- Floor of a folding octocopter's body, 2,000 a year, outdoors. Datum: centre line, y aft, mm.
- Four 19.05 square arms lie on it, pivoting on M3 at (±60.5, -70) and (±60.5, 74). In flight they point 30° forward and 28° aft of straight out. Each has a lock bolt 26 behind its pivot; its stub, 32 long, needs a stop and presses down 95 N.
- Folded front legs reach in to (±63, -38).
- M3 posts to the upper plate: (0, -130.3), (±42.2, 110.7).
- Below: battery 167 x 65 x 35, 0.8 kg, y -42 to 125, strapped up against 3 mm pads that keep an air gap; camera on four M3 at 45 x 30 round (0, -99), 24 N in landing; XT90 plug, 21 x 10.4, at (0, -64).
- Above: eight speed controllers 34 x 6.2 x 17, needing air; power board on M3 at (±18, -72.5), (±51.5, -39.5); autopilot, plugs forward at y 66.
- Eight M3 lock bolts to stow.
- Safety button with an M8 barrel through the plate at (42, 92), pressed from below.

Live boards sit on this plate, so it is 1.6 mm glass-epoxy, drilled and routed by a board maker without tooling.

The outline widens into lobes round the pivots and draws in between them, because the folded front legs need that space. Laid flat, eight controllers would take 8 x 17 = 136 mm, more than the waist. They stand on edge at 10.5 mm pitch, with 4.3 mm wide air slots between them and small holes for their ties. A hatch 28.8 mm wide between the two rows widens toward the autopilot's plugs.

Strap slots start 0.5 mm outside the battery. The camera's four holes are 4.2 mm, for nuts pressed in from above, so the load pulls their flanges onto the plate. They lie between the front pivots and the nose post, which both tie the plate to the upper one. A screw hole beside each stub carries its stop, and eight holes in the tail hold the lock bolts.

The part in CadQuery (millimetres):

```python
"""Bottom plate."""

import math
import cadquery as cq

SHEET = 1.6  # black glass-epoxy (G10, FR4) without copper
TUBE = 19.05
M3_CLEAR = 3.3
PIVOT_X = 60.5
FRONT_Y = -70.0
REAR_Y = 74.0
LOCK_S = 26.0  # pivot to the hole of the flight lock bolt
FRONT_FLIGHT, FRONT_STOWED = -30.0, 61.0  # headings of the right arms from +x at which the lock holes line up
REAR_FLIGHT, REAR_SWEPT = 28.0, 43.0
STOP_S, STOP_HEAD = 16.0, 5.5  # a screw head stops the stub at the flight heading, with the lock holes in line
BODY_OUTLINE = [(24.5, -148.5, 8), (33, -143.5, 6), (52.5, -92, 4), (66, -85, 4), (71.5, -56, 5), (58, -32, 8),
                (53.5, 30, 3), (70.5, 58, 3), (63, 91, 8), (47.5, 107, 8), (38.5, 164, 10), (24, 179.5, 10)]
PORTS = [(13.8, -80.0), (24.6, 139.0)]
STRAP_W = 3.0
TIE_SLOT_W = 2.5
TIE_SLOTS = [(33.4, -129, 6.5, 70), (44.6, -100, 6.5, 70), (48, 18, 7.5, 90), (39.6, 3, 6.5, 0)]  # x, y, length, angle
NOSE_Y, TAIL_Y, END_HOLE_X = -144.2, 175.0, 22.0
CENTRE_HOLE_YS = (-130.3, -105.3)
REAR_HOLE = (42.2, 110.7)
NYLON_SCREW = (30.8, -99.0)  # with the one at the nose, the three points of an accessory mount
HATCH_FRONT, HATCH_WAIST, HATCH_REAR = -13.0, 36.0, [(26, 44, 5), (22, 62, 5)]  # opening of the bottom plate
POSTS = [(0, CENTRE_HOLE_YS[0]), REAR_HOLE, (-REAR_HOLE[0], REAR_HOLE[1])]
POST_HOLE = 4.2
PAYLOAD_Y, PAYLOAD_PITCH = -99.0, (45.0, 30.0)  # four M3 threads for a camera mount
BATTERY_SLOT_X, BATTERY_SLOTS = 34.5, [(26.0, 22.0), (115.0, 14.0)]  # y, length: straps of 20 and 12 mm round a 167 x 65 x 35 pack
STOW_PITCH = (11.0, 14.0)  # the lock bolts of the folded frame stand here, under the rear openings of the upper plate
ESC_W = 6.2
ESC_Y, ESC_X, ESC_STEP = -5.0, 17.5, 10.5
ESC_XS = [ESC_X + k * ESC_STEP for k in range(4)]  # front upper, front lower, rear upper, rear lower
AIR_SLOT_L = 11.0
AIR_SLOT_PITCH = 20.5
TIE_T = 0.8
TIE_HOLE = 3.5
PDB_AT = (0.0, -56.0)
PDB_HOLES = [(18.0, -16.5), (51.5, 16.5)]
XT90_Y = -8.0
XT90_W = 21.0
XT90_H = 10.4
BUTTON_AT = (42.0, 92.0)
BUTTON_HOLE = 8.2


def both(*points):
    """Each point and its mirror image across the body's centre line."""
    return [(side * x, y) for x, y in points for side in (1, -1)]


def polar(r, angle, origin=(0, 0)):
    return (origin[0] + r * math.cos(math.radians(angle)), origin[1] + r * math.sin(math.radians(angle)))


def rounded(corners):
    """A sheet through (x, y, radius) with every corner rounded."""
    shape = cq.Workplane("XY").polyline([c[:2] for c in corners]).close().extrude(SHEET)
    for x, y, radius in corners:
        shape = shape.edges(cq.selectors.NearestToPointSelector((x, y, SHEET / 2))).fillet(radius)
    return shape


def rounded_rects(points, width, height, radius):
    """Rectangular blocks with rounded corners, one at each point."""
    return cq.Workplane("XY").pushPoints(points).rect(width, height).extrude(SHEET).edges("|Z").fillet(radius)


def whole(half):
    return half + [(-x, y, r) for x, y, r in reversed(half)]


def corners(centre, pitch):
    return [(centre[0] + u * pitch[0] / 2, centre[1] + v * pitch[1] / 2) for u in (1, -1) for v in (1, -1)]


def on_board(x, y):
    return (PDB_AT[0] + x, PDB_AT[1] + y)


def body():
    """What both plates share: the outline, the arms' holes and the nose."""
    locks = [polar(-LOCK_S, a, (PIVOT_X, FRONT_Y)) for a in (FRONT_FLIGHT, FRONT_STOWED)]
    locks += [polar(-LOCK_S, a, (PIVOT_X, REAR_Y)) for a in (REAR_FLIGHT, REAR_SWEPT)]
    holes = both((PIVOT_X, FRONT_Y), (PIVOT_X, REAR_Y), *locks, (END_HOLE_X, NOSE_Y), (END_HOLE_X, TAIL_Y), NYLON_SCREW)
    shape = rounded(whole(BODY_OUTLINE)).pushPoints(holes + [(0, NOSE_Y)]).circle(M3_CLEAR / 2).cutBlind(SHEET)
    for x, y, length, angle in TIE_SLOTS[:2]:
        for side in (1, -1):
            shape = shape.pushPoints([(side * x, y)]).slot2D(length, TIE_SLOT_W, side * angle).cutBlind(SHEET)
    return shape


STOPS = [polar((TUBE + STOP_HEAD) / 2, heading + 90, polar(-STOP_S, heading, (PIVOT_X, y))) for y, heading in ((FRONT_Y, FRONT_FLIGHT), (REAR_Y, REAR_FLIGHT))]
BOARD_SCREWS = [on_board(*hole) for hole in both(*PDB_HOLES)]
PAYLOAD_NUTS = corners((0, PAYLOAD_Y), PAYLOAD_PITCH)
STOWED = [hole for port in both(PORTS[1]) for hole in corners(port, STOW_PITCH)]

waist = ESC_X - ESC_W / 2
plate = body().cut(rounded(whole([(waist, HATCH_FRONT, 3), (waist, HATCH_WAIST, 4), *HATCH_REAR])))
for y, length in BATTERY_SLOTS:
    plate = plate.pushPoints(both((BATTERY_SLOT_X, y))).slot2D(length, STRAP_W, 90).cutBlind(SHEET)

# between the speed controllers: a hole that holds their ties, and an air slot on each side of it
gaps = both(*[(x + ESC_STEP / 2, ESC_Y) for x in ESC_XS[:-1]])
air_slots = [(x, y + side * AIR_SLOT_PITCH / 2) for x, y in gaps for side in (1, -1)]
plate = (
    plate
    .cut(rounded_rects(gaps, ESC_STEP - ESC_W, TIE_HOLE, 0.5))
    .pushPoints(air_slots).slot2D(AIR_SLOT_L, ESC_STEP - ESC_W, 90).cutBlind(SHEET)
    .cut(rounded_rects(both((ESC_XS[-1] + ESC_W / 2 + TIE_T * 0.75, ESC_Y)), TIE_T * 1.5, TIE_HOLE, 0.5))
)

plate = (
    plate
    .pushPoints([*BOARD_SCREWS, *both(*STOPS), *POSTS, *STOWED]).circle(M3_CLEAR / 2).cutBlind(SHEET)
    .pushPoints(PAYLOAD_NUTS).circle(POST_HOLE / 2).cutBlind(SHEET)
    .cut(rounded_rects([on_board(0, XT90_Y)], XT90_W + 1.2, XT90_H + 1.2, 1))
    .pushPoints([BUTTON_AT]).circle(BUTTON_HOLE / 2).cutBlind(SHEET)
)

result = plate
```
